A hand valve stands on an elbow above this block, and a hose joins it from below. The block also carries the valve's safety catch. It sits on a handle arm's inner face. Lengths run back from the elbow's axis, heights from the catch's pivot.

1. The elbow's axis is upright, 13.5 mm from the arm, and its seat is 12.5 mm up. The elbow is G1/4 with 8 mm of thread. The hose fitting is R1/4, a taper thread 11 mm long that binds with 8 mm in the block and 3 mm outside.
2. A plugged G1/4 test port faces forward.
3. Two M5 screws through the arm, at 16 and 48 mm, height 0.
4. The catch turns against a face 30 mm from the arm, on an M5 shoulder screw at 38 mm. Its 4 mm stop pin is at 15.3 mm, height 7.8 mm.
5. A switch bracket on top: two M3, 20 mm apart, 17.2 mm forward, centred 15 mm from the arm.
6. About 20 N by hand; -80 kPa. 60 a year.

All these features are holes in flat faces, so I saw the block from 30 x 25 mm 6061 bar, 80 mm long, and drill it in a jig. The 30 mm puts the catch's face at its distance from the arm.

One G1/4 thread runs right through the 25 mm height and serves both fittings. Each takes 8 mm, which leaves 9 mm between them, and the test port's 8 mm airway enters there.

The arm's screws come in from one side and the pivot and pin from the other. The M5 holes for the arm are drilled 14 mm deep and the pivot's 13 mm, together less than the 30 mm, so they do not meet. The stop pin's hole is 10 mm deep, for a press fit.

The length leaves 4.5 mm of metal beyond the last arm screw and about 6 mm ahead of the bracket's screws.

The model, in FreeCAD:

```python
"""Valve block. The origin is its middle: x runs away from the arm, whose face is at x = -15; y runs back, with the elbow's axis at y = -15; z runs up from the pivot's height.
VALVE_Y, VALVE_Z, BLOCK_Y, BLOCK_Z, CATCH_Y, CATCH_PIN_Y, CATCH_PIN_Z and BRACKET_Y are places on the whole machine."""

import math
import FreeCAD as App
import Part
from FreeCAD import Vector

SIDES = (-1, 1)
# threads: diameter, pitch, drill
M3 = (3, 0.5, 2.5)
M5 = (5, 0.8, 4.2)
G14 = (13.157, 1.337, 11.8)  # ISO 228 G1/4
AIRWAY = 8
VALVE_Y, VALVE_Z = -480, 433
BLOCK_W, BLOCK_L, BLOCK_H, BLOCK_Y, BLOCK_Z, BLOCK_PORT_IN = 30, 80, 25, -465, 386, 13.5
BLOCK_SCREWS = (1, 33)  # along the block
SPINDLE_D = 16
CATCH_W = 12
CATCH_LEVER_ANGLE = -75
CATCH_SWING = 10
CATCH_Y = -442
CATCH_PIN = 4
CATCH_PIN_R = 24
CATCH_PIN_DEEP = 9
CATCH_REST = math.degrees(math.atan2(VALVE_Z - BLOCK_Z, CATCH_Y - VALVE_Y)
                          + math.asin((SPINDLE_D + CATCH_W) / 2 / math.hypot(VALVE_Z - BLOCK_Z, CATCH_Y - VALVE_Y)))
CATCH_PIN_ANGLE = math.radians(CATCH_REST + CATCH_LEVER_ANGLE + CATCH_SWING) + math.asin((CATCH_W + CATCH_PIN) / 2 / CATCH_PIN_R)
CATCH_PIN_Y = CATCH_Y - CATCH_PIN_R * math.cos(CATCH_PIN_ANGLE)
CATCH_PIN_Z = BLOCK_Z + CATCH_PIN_R * math.sin(CATCH_PIN_ANGLE)
MICRO_T = 6.4
BRACKET_SCREWS, BRACKET_SCREWS_Y = 20, 14


def drilled(at, along, d, depth):
    """A hole with a 118 degree point."""
    point = Part.makeCone(d / 2, 0, d / 2 / math.tan(math.radians(59)), at + along * depth, along)
    return Part.makeCylinder(d / 2, depth, at, along).fuse(point)


def tapped(at, along, thread, tap_depth, depth=None):
    """A tapped hole; without a depth it goes through a wall of tap_depth."""
    d, pitch, drill = thread
    if depth is None:
        depth = tap_depth + 3 * pitch
        tap_depth = tap_depth + 2 * pitch
    return drilled(at, along, drill, depth).fuse(Part.makeCylinder(d / 2, tap_depth, at, along))


RIGHT = Vector(1, 0, 0)
LEFT = Vector(-1, 0, 0)
BACK = Vector(0, 1, 0)
IN = Vector(0, 0, -1)
BLOCK_PORT = (BLOCK_PORT_IN - BLOCK_W / 2, VALVE_Y - BLOCK_Y)
BRACKET_Y = VALVE_Y - MICRO_T / 2  # the face that the release switch lies on
TEST_PORT = Vector(BLOCK_PORT[0], -BLOCK_L / 2, 0)

BLOCK_HOLES = [
    tapped(TEST_PORT, BACK, G14, 14.1, 16.5),
    drilled(TEST_PORT, BACK, AIRWAY, BLOCK_L / 2 + BLOCK_PORT[1] - AIRWAY / 2),  # a test port
    tapped(Vector(BLOCK_PORT[0], BLOCK_PORT[1], BLOCK_H / 2), IN, G14, BLOCK_H),
    *[tapped(Vector(-BLOCK_W / 2, y, 0), RIGHT, M5, 12, 14) for y in BLOCK_SCREWS],
    tapped(Vector(BLOCK_W / 2, CATCH_Y - BLOCK_Y, 0), LEFT, M5, 11, 13),
    drilled(Vector(BLOCK_W / 2, round(CATCH_PIN_Y - BLOCK_Y, 2), round(CATCH_PIN_Z - BLOCK_Z, 2)), LEFT, CATCH_PIN, CATCH_PIN_DEEP + 1),
    *[tapped(Vector(s * BRACKET_SCREWS / 2, BRACKET_Y - BRACKET_SCREWS_Y - BLOCK_Y, BLOCK_H / 2), IN, M3, 7, 8.5) for s in SIDES],
]

block = Part.makeBox(BLOCK_W, BLOCK_L, BLOCK_H, Vector(-BLOCK_W / 2, -BLOCK_L / 2, -BLOCK_H / 2))
for hole in BLOCK_HOLES:
    block = block.cut(hole)

result = block.removeSplitter()
Part.show(result)
```
